In a floor cleaning robot the water tanks stand on a shallow tray above the electrics. Whatever leaks into the tray has to be led to the floor past live terminals.

- Datum: the underside of the base plate, 68 mm above the floor. The plate is 2.66 mm thick.
- The tray's floor is 3.04 mm aluminium, its top face 235 mm above the datum. Its rim is 6 mm high.
- The drain runs straight down; both sheets can have a round hole on its axis.
- A steel wall stands 9.3 mm behind the axis.
- Flow: a loose pump hose gives 0.15 L/min, with less than the rim's 6 mm of water over the drain.
- No drop may run back along the base plate.
- Needed: 300 a year.

A straight drop needs only a length of tube, sawn square. ABS suits it: it does not rust, it insulates beside live terminals, and it can be glued into the tray.

The tube is 12.7 mm outside with a 1.5 mm wall, so its bore is 9.7 mm and its area 74 mm². Under 6 mm of water it passes about 0.6 × 74 mm² × 0.34 m/s = 15 mL/s, or 0.9 L/min. That is six times what a loose hose delivers, so some dirt in the mouth does no harm. The steel wall behind stays 3 mm clear.

The length is 239 mm. The top ends flush with the tray's floor, because a raised end would hold a puddle. The bottom stands 4 mm out below the base plate, so water drips off the tube's edge and cannot creep along the metal.

The model, in FreeCAD:

```python
"""Spill pipe. Leads what is spilt on the deck (the tray) past the electrics to the floor. z runs up from the tube's lower end, 4 mm below the underside of the base plate."""

import FreeCAD as App
import Part
from FreeCAD import Vector

ALU = 3.04
SLOT_Z = (251, 300)
BASE_Z = 68
DECK_Z = SLOT_Z[1]
DECK_TOP = DECK_Z + ALU
SPILL_D = 12.7
SPILL_WALL = 1.5
d = SPILL_D
wall = SPILL_WALL
length = DECK_TOP - BASE_Z + 4
start = 0

outer = Part.makeCylinder(d / 2, length, Vector(0, 0, start))
bore = Part.makeCylinder(d / 2 - wall, length, Vector(0, 0, start))

result = outer.cut(bore)
Part.show(result)
```
